Joins the two pistons of an air cylinder through a fixed partition, and takes air from behind the rear piston to the space behind the front one.

- Datum: rear face of the front piston.
- Pistons: both 22 mm thick with an 18 mm bore. An O-ring round the hub, in a recess 22 mm wide and 1.15 deep in each piston's front face, seals the bore.
- Ahead of the front piston: the piston rod's end, with an 18 mm recess 4 deep, then an M16 x 1.5 thread 21 deep.
- Behind the rear piston: an M16 x 1.5 lock nut, 19.6 mm high.
- Partition: 38 mm long, 30 mm bore with an O-ring; a 2.5 mm ring stands on each face. The rod enters it from the front, rear end first.
- Travel 52 mm at 200 mm/s. Fully open, the front piston stops 4 mm short of the partition, whose front face has a recess 56 mm wide and 7 deep.
- At 6.9 bar: 2.7 kN push, 2.2 kN pull. 150 a year.

The distance between the pistons comes first: 52 mm of travel, 38 of partition and 4 at each end make 98 mm. The 4 mm leaves 1.5 beyond each ring.

That middle length is 29.95 mm in diameter, ground and hard-chromed for the bronze and the seal. Its last 3 mm taper by 2 mm on the diameter so that it enters the O-ring without cutting it. Hubs of 17.97 mm centre the pistons against the shoulders; the front hub runs 3 mm on into the piston rod's recess and lines the two rods up.

The air bore is drilled from both ends, 10 mm from the rear and 9 from the front. At 200 mm/s the air moves at about 10 m/s. It leaves through a 6 mm cross hole 4.5 mm behind the front piston, which stays open in the partition's recess when the gun is fully open.

The weakest section is the rear thread relief: 2.2 kN on 70 mm² is 31 MPa, before the nut's preload. That preload must be limited, because the rod is hollow: the 200 N m or so that suits a solid M16 of class 8.8 would pull with about 63 kN, or 890 MPa, and 42CrMo4 of this size yields at about 750. Tighten the nut to 60 N m: about 19 kN, or 270 MPa, and under 400 with the twist. That holds the piston against 2.2 kN and leaves the rod ample room.

The part in build123d (millimetres):

```python
"""Connecting rod."""

from math import cos, radians, sin, tan
from typing import NamedTuple
from build123d import *

class Bore(NamedTuple):
    """A hole, from its mouth inward."""
    d: float
    depth: float  # of the full diameter, or of the thread
    kind: str = "drilled"  # drilled, flat (drilled to a flat floor), reamed or tapped
    through: bool = False
    lead: float = 0  # 90 degree chamfer or countersink at the mouth
    seat: tuple = ()  # counterbore: diameter, depth
    fine: float = 0  # pitch, if it isn't the coarse one

    @property
    def pitch(self):
        return self.fine or COARSE[self.d]

    @property
    def core(self):
        """The drill that goes first."""
        if self.kind == "tapped":
            return round(self.d - self.pitch + 0.001, 1)
        return self.d if self.kind != "reamed" else round(self.d - (0.2 if self.d <= 13 else 0.5), 1)

    @property
    def drilled(self):
        """How deep that drill's full diameter goes."""
        if self.through or self.kind in ("drilled", "flat"):
            return self.depth
        return self.depth + (2.5 * self.pitch if self.kind == "tapped" else 1)


COARSE = {5: 0.8, 6: 1, 8: 1.25, 10: 1.5, 12: 1.75}
POINT = tan(radians(20))  # height of a drill's point over its radius
LEAD = 0.5
RUN, SLIP = 0.05, 0.03  # play of running and of slip fits, off the shaft
TIP_GAP, RETRACT, OVERTRAVEL = 9, 23, 20  # parts of the travel: forward to closed; back to fully open; spare for wear
HUB_D = 18
PISTON_L, PARTITION_L, END_GAP, TIE_D, TIE_RAMP = 22, 38, 4, 30, 3
TIE_BORE_FRONT, TIE_BORE_REAR, TIE_BORE_STEP = 9, 10, 42
TIE_THREAD, TIE_PITCH, TIE_RELIEF, TIE_PILOT, TIE_FRONT, TIE_REAR = 16, 1.5, 3, 3, 44, 44
STROKE = RETRACT + TIP_GAP + OVERTRAVEL
TIE_L = STROKE + PARTITION_L + 2 * END_GAP
TIE_CROSS, TIE_CROSS_Z = Bore(6, TIE_D, through=True), 4.5


def outline(*corners):
    """A face through corners (x, y) or (x, y, radius)."""
    with BuildSketch() as sketch:
        with BuildLine():
            Polyline(*[c[:2] for c in corners], close=True)
        make_face()
        for x, y, radius in (c for c in corners if len(c) == 3):
            fillet(sketch.vertices().sort_by_distance((x, y, 0))[0], radius)
    face = sketch.face()
    return face if face.normal_at().Z > 0 else -face


def section(*corners):
    """The half section of a round piece, through corners (diameter, z) or (diameter, z, chamfer)."""
    at = [Vector(c[0] / 2, c[1]) for c in corners]
    points = []
    for i, (c, p) in enumerate(zip(corners, at)):
        sides = (at[i - 1], at[(i + 1) % len(at)])
        points += [p + (q - p).normalized() * c[2] for q in sides] if len(c) == 3 else [p]
    return Plane.XZ * outline(*[(p.X, p.Y) for p in points])


def radial(angle, r, z):
    """The place at radius r that looks outward."""
    way = Vector(cos(radians(angle)), sin(radians(angle)))
    return Plane(way * r + Vector(0, 0, z), x_dir=(0, 0, 1), z_dir=way).location


def drill(hole):
    """Cuts the hole at each current place."""
    d, z = hole.seat or (hole.d, 0)
    corners = [(0, 0), (d, 0), (d, -z)] if hole.seat else [(0, 0)]
    corners += [(hole.d + 2 * hole.lead, -z), (hole.d, -z - hole.lead)] if hole.lead else [(hole.d, -z)]
    corners += [(hole.d, -hole.depth)]
    if hole.drilled > hole.depth:
        corners += [(hole.core, -hole.depth), (hole.core, -hole.drilled)]
    point = 0 if hole.through or hole.kind == "flat" else hole.core / 2 * POINT
    add(Solid.revolve(section(*corners, (0, -hole.drilled - point)), 360, Axis.Z), mode=Mode.SUBTRACT)


TIE_ROOT = TIE_THREAD - 1.5 * TIE_PITCH


def connecting_rod_section():
    hub, body = HUB_D - SLIP, TIE_D - RUN
    front, rear = -PISTON_L - TIE_PILOT, TIE_L + PISTON_L - TIE_RELIEF
    return section(
        (TIE_BORE_FRONT, -TIE_FRONT), (TIE_THREAD, -TIE_FRONT, 1), (TIE_THREAD, front - TIE_RELIEF), (TIE_ROOT, front - TIE_RELIEF), (TIE_ROOT, front),
        (hub, front, LEAD), (hub, 0), (body, 0, LEAD), (body, TIE_L - TIE_RAMP), (body - 2, TIE_L), (hub, TIE_L), (hub, rear, LEAD),
        (TIE_ROOT, rear), (TIE_ROOT, rear + TIE_RELIEF), (TIE_THREAD, rear + TIE_RELIEF), (TIE_THREAD, TIE_L + TIE_REAR, 1), (TIE_BORE_FRONT, TIE_L + TIE_REAR))


with BuildPart() as rod:
    revolve(connecting_rod_section(), Axis.Z)
    with Locations((0, 0, TIE_L + TIE_REAR)):
        drill(Bore(TIE_BORE_REAR, TIE_L + TIE_REAR - TIE_BORE_STEP))
    with Locations(radial(90, TIE_D / 2, TIE_CROSS_Z)):
        drill(TIE_CROSS)

result = rod.part
```
